When a drone lands, each pair of legs tries to spread, and a tie near the floor must hold them together against 260 N; a year's build takes 200. Measured from the aircraft's centre line and the floor, the legs present end faces at x = ±133.2 and ledges at z = 19 that reach in to x = ±117, with clearance holes for M3 screws from below at (±127, 73) and (±124, 82). The battery bay hangs above, with its lowest edge there at about z = 68, and the tie works outdoors in rain.

This is a tension member, built flat in sintered PA12 so that the pull lies along the layers.

It bows about 40 mm toward the aircraft's middle, and that bow decides its width. At the centre it is 28 mm wide. There the pull gives 260 / 58 = 4.5 MPa, and the offset adds 260 × 39.5 = 10.3 N·m, or about 27 MPa. The sum of 32 MPa is below the roughly 45 MPa of PA12, with a modest margin.

To save mass, the span is a channel open at the bottom: 5 mm high, with a 1.6 mm web and 2 mm flanges. The last 16 mm at each end are full blocks 8 mm high, which rest on the ledges and give depth for heat-set M3 inserts in holes 7 mm deep. The ends stop at x = ±133, 0.2 mm short of the legs' faces.

The part in CadQuery (millimetres):

```python
"""Leg tie. Keeps a pair of legs from spreading; its underside is a channel."""

import cadquery as cq

DECK_Z = 170
WALL = 1.6
INSERT_D = 4
INSERT_HOLE = 7
SKID_X = 146
SKID_END = 157
TIE_Z, TIE_T = 22, 5
TIE_END = 133
TIE_LAP = 16
TIE_SEAT = 19
TIE_FLANGE = 2
TIE_SCREWS = [(127, 73), (124, 82)]
TIE_OUTER, TIE_INNER = [(SKID_X, 96), (100, 81), (55, 62), (0, 52)], [(SKID_X, 74), (100, 51), (55, 32), (0, 24)]


def both_sides(half):
    """A whole outline from its +x half."""
    return [*half, *[(-x, y) for x, y in reversed(half)]]


def level(z):
    return cq.Workplane("XY", origin=(0, 0, z))


def tie_plan(inset=0.0):
    """The tie from skid to skid, seen from above."""
    halves = [[(x, y + way * inset) for x, y in half] for half, way in ((TIE_OUTER, -1), (TIE_INNER, 1))]
    outer, inner = [[*half, *[(-x, y) for x, y in half[-2::-1]]] for half in halves]
    return (
        cq.Sketch()
        .spline(outer)
        .spline(inner)
        .segment(outer[0], inner[0])
        .segment(outer[-1], inner[-1])
        .assemble()
    )


channel = (
    level(TIE_Z)
    .placeSketch(tie_plan(TIE_FLANGE))
    .extrude(TIE_T - WALL)
    .union(level(TIE_SEAT).rect(2 * TIE_END, 2 * SKID_END).extrude(TIE_Z - TIE_SEAT))
    .intersect(cq.Workplane("XY").box(2 * (TIE_END - TIE_LAP), 2 * SKID_END, 2 * DECK_Z))
)

screw_holes = level(TIE_SEAT).pushPoints(both_sides(TIE_SCREWS)).circle(INSERT_D / 2).extrude(INSERT_HOLE)

tie = (
    level(TIE_SEAT)
    .placeSketch(tie_plan())
    .extrude(TIE_Z + TIE_T - TIE_SEAT)
    .intersect(cq.Workplane("XY").box(2 * TIE_END, 2 * SKID_END, 2 * DECK_Z))
    .cut(channel)
    .cut(screw_holes)
)

result = tie
```
